Keep a 17 g motor pushed home in a toy gearbox, so that a teacher can still take it out by hand. Measure from the motor's front face and its axis. The motor is 25 mm long, with flats 15.1 mm apart and a round boss, 10 mm across and 2.3 mm high, on its rear end, whose edges are rounded to a radius of 2.4 mm. On one flat, near the rear, two soldered wires sit 6.2 mm either side of the centre line. The gearbox's neck covers the first 11.7 mm, with outer flats 8.7 mm from the axis. In the middle of each stands a hook 5 mm wide: its post runs from 6.5 to 7.8 mm back, its tip points forward to 5 mm, and it lies between 10 and 11 mm from the axis. A knock may pull the motor rearward with 5 N. Allow for 100,000 a year.

A part that hooks on by hand and still pulls must stretch, so it is soft TPU, moulded directly in its U shape. It runs over the motor's end from one hook to the other, 0.9 mm thick.

Each leg ends in a window of 3.9 x 5.6 mm that passes over the 2.8 mm long hook. The bar beyond it then lies under the hook's tip. The window's edge is 7.2 mm from the motor's front, while the post's face is at 6.5 mm, so each leg is stretched by 0.7 mm. The stretch spreads round the corner to the middle of the motor's end, about 24 mm in all, and the narrow places beside the window and the boss make that as soft as 30 mm of the full width, so it comes to 2.3%. On a section of 8.2 x 0.9 mm, with a modulus near 40 MPa, that is some 7 N a leg, or 14 N for the two. Once the plastic has relaxed by half, 7 N is left, which is 2 N more than the 5 N asked.

Legs 0.3 mm longer would not do. Their stretch would be 0.4 mm and their pull some 4 N a leg, which leaves 4 N for the two after relaxing, 1 N too little.

The 8.2 mm width passes between the soldered wires. A ring, 14 mm outside and 10.2 mm inside, drops over the boss and stops the strap sliding off sideways.

The model, in CadQuery:

```python
"""Motor strap. x runs rearward along the motor's axis, with the motor's front face at x = 24.5 (MOTOR_X); the flats face +z and -z."""

import math
import cadquery as cq

NECK_END = 36.2
NECK_FLAT = 8.7
HOOK_POST = 31
HOOK_W = 5
HOOK_TOP = 11
MOTOR_X = 24.5
MOTOR_L = 25
MOTOR_FLATS = 15.1
CAN_L = 20.2
CAP_EDGE = 2.4
CAP_BOSS_D = 10
STRAP_T, STRAP_W, STRAP_RING = 0.9, 8.2, 14
STRAP_HEAD_W, STRAP_CORNER, STRAP_ARCH, STRAP_SPLAY = 11.2, 1.2, 0.9, 2.5
STRAP_TIP, STRAP_WINDOW_END, STRAP_SHOULDER = 28.2, 35.6, 37.5
STRAP_PULL = 0.7  # each leg is this much short, and pulls the motor into its seat


def strap_section(grow):
    """The room inside the strap, grown by its thickness for the outside."""
    head = [(x, NECK_FLAT + grow + (NECK_END - x) * math.tan(math.radians(STRAP_SPLAY))) for x in (STRAP_TIP - 1, STRAP_SHOULDER)]
    corners = [*head, (MOTOR_X + MOTOR_L + grow, MOTOR_FLATS / 2 + grow)]
    return (
        cq.Workplane("XZ")
        .polyline([(x, -z) for x, z in corners] + corners[::-1])
        .close()
        .extrude(STRAP_RING, both=True)
        .edges("|Y and >X")
        .fillet(CAP_EDGE + grow)
    )


def strap_window():
    bar = HOOK_POST + STRAP_PULL
    length = STRAP_WINDOW_END - bar
    return cq.Workplane("XY").center(bar + length / 2, 0).rect(length, HOOK_W + 0.6).extrude(HOOK_TOP + 1, both=True)


corner, waist, end = (STRAP_TIP + STRAP_ARCH, STRAP_HEAD_W / 2), STRAP_SHOULDER + STRAP_CORNER, STRAP_WINDOW_END + MOTOR_L
shoulder = STRAP_SHOULDER - STRAP_CORNER / 2
cap = cq.Workplane("YZ", origin=(MOTOR_X + CAN_L, 0, 0))

blank = (
    cq.Workplane("XY")
    .moveTo(corner[0], -corner[1])
    .threePointArc((STRAP_TIP, 0), corner)
    .lineTo(shoulder, STRAP_HEAD_W / 2)
    .lineTo(waist, STRAP_W / 2)
    .lineTo(end, STRAP_W / 2)
    .lineTo(end, -STRAP_W / 2)
    .lineTo(waist, -STRAP_W / 2)
    .lineTo(shoulder, -STRAP_HEAD_W / 2)
    .close()
    .extrude(HOOK_TOP, both=True)
    .edges("|Z and (not >X)")
    .fillet(STRAP_CORNER)
    .cut(strap_window())
    .union(cap.circle(STRAP_RING / 2).extrude(10))
    .cut(cap.circle(CAP_BOSS_D / 2 + 0.1).extrude(20))
)

strap = strap_section(STRAP_T).cut(strap_section(0)).intersect(blank)

result = strap
```
